Seal needed between the battery cover and the hull's roof on an outdoor carrier. The cover is a flat steel plate, 470 x 310 mm with 12 mm corners, over an opening of 446 x 244 mm with 8 mm corners, both on the same centre.

Eight M6 threads stand in the roof at x = ±70 and ±210, y = ±140 mm. Their heads are 13 mm in diameter and 4 mm high, and the cover comes down hard on them, so the gap is always 4 mm at the screws. After welding, the roof is straightened to within 1 mm.

The seal has to keep out rain and hose water, stay in place while the cover is off, and survive many openings. It shouldn't stick out at the cover's edge. 150 a year.

The gap is fixed at 4 mm but the roof may be 1 mm out, so the seal must follow that without needing much force. Closed-cell foam does; solid rubber would bow the cover between its screws.

I take 6.4 mm foam. It is squeezed by 2.4 mm, or 37%. Where the roof lies 1 mm low, 1.4 mm of squeeze remains, still 22%.

It's a single frame, laser-cut from self-adhesive sheet, so there are no joints to leak and it stays on the roof when the cover comes off. At this volume a cutting die isn't needed.

The outside is 0.5 mm smaller than the cover all round, as the foam bulges when squeezed. The inside follows the opening. That leaves 11.5 mm at the ends and 32.5 mm along the sides, where eight 13 mm holes fit round the thread heads and let the cover seat on them.

CAD program (CadQuery, mm):

```python
"""Battery gasket."""

import cadquery as cq

PLATE = 5
FOAM_T = 6.4
GASKET_INSET = 0.5
NUT_HEAD_D = 13
BAY_OPENING, BAY_COVER = (446, 244), (470, 310, PLATE)  # the cover is 5 thick, as it has no screws along its ends
BAY_SCREWS = [(x, y) for x in (-210, -70, 70, 210) for y in (-140, 140)]

opening = cq.Workplane("XY").rect(*BAY_OPENING).extrude(FOAM_T).edges("|Z").fillet(8)

result = (
    cq.Workplane("XY")
    .rect(BAY_COVER[0] - 2 * GASKET_INSET, BAY_COVER[1] - 2 * GASKET_INSET)
    .extrude(FOAM_T)
    .edges("|Z")
    .fillet(12 - GASKET_INSET)
    .cut(opening)
    .faces(">Z")
    .workplane(origin=(0, 0, 0))
    .pushPoints(BAY_SCREWS)
    .hole(NUT_HEAD_D)
)
```
